Each time a cleaver's lid springs open by 42 degrees, this part must push a blade carriage 11 mm forward. With the hinge axis as datum and the lid shut, it is fixed to the flat side of the lid's arm by two M2 threads 10.1 and 14.3 mm in front of the axis and 2.2 above, and a 4 mm shaft passes through on the axis. The carriage's rear face, 10 to 18.6 mm below the axis, starts 3.2 mm in front of it and ends 14.2 mm in front; it overlaps the first 1.7 mm of width from the arm's side and resists with about 2 N. The way down is a slot from 0.5 mm on the arm's side of that flat to 4.5 mm beyond it. The slot ends 2.5 mm behind the axis and, in front, on a slope from 5.5 mm ahead of the axis and 4.6 below it to 9.8 ahead and 7.5 below. A lock may hold the tip against 5 N. Dry running, 48,000 strokes, 20,000 pieces a year.

The stroke sets the length. A toe 17.3 mm below the axis and 1.5 mm in front of it moves 17.3 sin 42° + 1.5 cos 42° - 1.5 = 11.2 mm: the 11 mm asked for and 0.2 mm of gap before it meets the carriage. The toe is round, 1.5 mm in radius, because it slides up the carriage's face as it swings.

The lever is 4 mm thick, which leaves 0.5 mm to each side of the slot. Its leg is about 2.4 mm wide at the narrowest. With 5 N at the toe, some 12 mm below, the stress there is 5 × 12 × 6/(4 × 2.4²) = 16 MPa, so wear decides the material.

I choose stainless 420, metal injection moulded as one flat shape, hardened to 48 HRC and polished so that the toe runs dry. A tail takes the two screws. The shaft hole is 4.2 mm, which leaves 0.1 mm round the shaft. The screws clamp the lever but don't locate it: in 2.2 mm holes 4.2 mm apart it can tilt by 0.2/4.2, or 2.7°, which moves the toe 0.9 mm and the shaft hole 0.6 mm, so that the stroke falls short or the shaft won't enter. The screws must therefore be tightened in a jig, with a 4 mm pin on the hinge axis through arm and lever and a stop that holds the toe's centre 1.5 mm in front of it.

CAD program (CadQuery, mm):

```python
"""Return lever, drawn with the lid shut. The hinge axis runs along X at Y 65.5, Z 27; the front is towards -Y, up is +Z, and the arm's flat is at X -1.4."""

import cadquery as cq

HINGE_Y = 65.5
HINGE_Z = 27
BORE = 4
KNUCKLE_R = 5
LEVER_X, LEVER_SCREWS = (-1.4, 2.6), [(51.2, 29.2), (55.4, 29.2)]
TOE_AHEAD, TOE_DOWN, TOE_R = 1.5, 17.3, 1.5  # the lever's toe, from the hinge
CLEAR = {1.6: 1.8, 2: 2.2}

toe = (HINGE_Y - TOE_AHEAD, HINGE_Z - TOE_DOWN)
width = LEVER_X[1] - LEVER_X[0]
side = cq.Workplane("YZ", origin=(LEVER_X[0], 0, 0))

arm = (
    side.polyline([(49, HINGE_Z), (HINGE_Y, HINGE_Z), (HINGE_Y, 31.4), (49, 31.4)])
    .close()
    .extrude(width)
    .edges("|X and <Y")
    .fillet(0.6)
)
leg = (
    side.polyline([
        (HINGE_Y + 0.1, HINGE_Z - 4),
        (toe[0] - TOE_R + 0.1, toe[1] + 0.4),
        (toe[0] + TOE_R - 0.1, toe[1] - 0.3),
        (HINGE_Y + 2.5, HINGE_Z - 4),
    ])
    .close()
    .extrude(width)
)
lever = (
    arm.union(side.moveTo(HINGE_Y, HINGE_Z).circle(KNUCKLE_R).extrude(width))
    .union(leg)
    .union(side.moveTo(*toe).circle(TOE_R).extrude(width))
    .cut(side.moveTo(HINGE_Y, HINGE_Z).circle((BORE + 0.2) / 2).extrude(width))
    .cut(side.pushPoints(LEVER_SCREWS).circle(CLEAR[2] / 2).extrude(width))
)

result = lever
```
